A person opens and shuts a vacuum valve by pushing this handle along a tube and swinging it through 45°, with up to 200 N. It sits on a steel stud that ends in a flat shoulder 25 mm across, 46.5 mm from the tube's axis, with an M10 thread standing 18 mm beyond; nothing may reach farther than 140 mm from that axis. The hand end can be at 80 °C, and the handle must not work loose.

The shoulder is 25 mm across, and that is also a comfortable thickness to hold, so the grip is a plain 25 mm cylinder that continues it without a step. It is turned from 6061-T6 bar and black anodised.

At 80 °C the grip is not safe for a bare hand: metal that hot burns skin within about a second, and the anodising is far too thin to shield it. Plastic would only stretch that to a few seconds, which a push and a swing can take. So the grip stays aluminium, and the valve's instructions are to call for heat-resistant gloves whenever it is above 50 °C. The tube's designer is asked for a yellow hot-surface sign, 25 mm high, stuck on the tube halfway along the handle's slot, on the side that the handle doesn't swing to.

At 73.5 mm long it gives room for three or four fingers and ends 120 mm from the tube's axis, inside the 140 mm limit. The free end is rounded to 1.5 mm for the palm.

The M10 hole is 25 mm deep for an 18 mm stud. The spare 7 mm takes the tap's lead, so the grip pulls down on the shoulder and not on the stud's tip. That full-width seat carries the bending: 200 N at the free end makes 200 x 0.0735 = 14.7 Nm. Thread locker keeps it from unscrewing. A small centre mark is left in the free end.

The part in FreeCAD (millimetres):

```python
"""Grip. Z runs outward from the stud's shoulder, which is 46.5 mm from the tube's axis."""

import FreeCAD as App
import Part
from FreeCAD import Vector

STUD_D = 10
COLLAR_Z = 34
COLLAR_T = 3.5
FLARE_H = 9
GRIP_D, GRIP_TOP, GRIP_ROUND, GRIP_HOLE, GRIP_SPOT = 25, 120, 1.5, 25, 3
GRIP_Z = COLLAR_Z + COLLAR_T + FLARE_H
GRIP_H = GRIP_TOP - GRIP_Z

grip = Part.makeCylinder(GRIP_D / 2, GRIP_H)
top_edges = [e for e in grip.Edges if e.CenterOfMass.z > GRIP_H - 0.01]
grip = grip.makeFillet(GRIP_ROUND, top_edges)

hole = Part.makeCylinder(STUD_D / 2, GRIP_HOLE)
spot = Part.makeCone(0, GRIP_SPOT / 2, GRIP_SPOT / 2, Vector(0, 0, GRIP_H - GRIP_SPOT / 2))
grip = grip.cut(hole).cut(spot)

result = grip
Part.show(result)
```
